- Sets the infinity focus of a camera lens by spacing its optical head from the tube that carries it.
- Nominal gap 1.2 mm. Each head is measured, and may need up to 0.5 mm more or less.
- Tube end face: 32.9 to 37 mm across.
- Head: 32.44 mm seat passing through, and a shoulder 35 mm across in front.
- A screw head 3 mm wide stands on that seat, out to 17.32 mm radius. It is already fitted when this part goes on from behind.
- The aperture ring, 35.08 mm bore and 37.2 mm outside, turns against the front face.
- A threaded sleeve of 37.6 mm bore turns around it all.
- The head is clamped against this part; 150 N may push it sideways, 28 mm ahead of its shoulder. 6,000 a year.

Thickness is the only size that sets the focus, so the part is a flat ring that can be ground and then lapped to each head's measurement. Grinding only takes metal off and a head may need 1.2 + 0.5 = 1.7 mm, so the blanks are turned 1.8 mm thick; the 1.2 mm drawn is the nominal finished size. Brass laps easily and gives the aluminium aperture ring a good surface to turn on.

It is turned from C360. The 32.8 mm bore clears the seat, so the shim does no centring. The 36.8 mm outside supports the aperture ring and leaves 0.4 mm to the sleeve all round.

A notch 3.2 mm wide, broached out to 17.45 mm radius, lets the ring pass the screw head. Outside the notch about 0.9 mm of metal remains, so the ring stays closed.

The head's shoulder bears on about 100 mm². The sideways push tips it with 150 x 28 = 4,200 N mm, about 5 MPa at the edge, too little to change the setting.

The part in OpenSCAD (millimetres):

```openscad
// Shim.

$fn = 192;

PEG_HEAD_D = 3;
PEG_HEAD_H = 1.1;
SEAT_R = 16.25;
SHIM_BORE = 16.4;
SHIM_R = 18.4;
SHIM_T = 1.2;
SHIM_NOTCH_W = PEG_HEAD_D + 0.2;  // lets the shim pass the guide screw
SHIM_NOTCH_R = SEAT_R + PEG_HEAD_H + 0.1;

module notch() {
    translate([0, -SHIM_NOTCH_W / 2])
        square([SHIM_NOTCH_R, SHIM_NOTCH_W]);
}

module shim() {
    linear_extrude(SHIM_T)
        difference() {
            circle(SHIM_R);
            circle(SHIM_BORE);
            notch();
        }
}

shim();
```
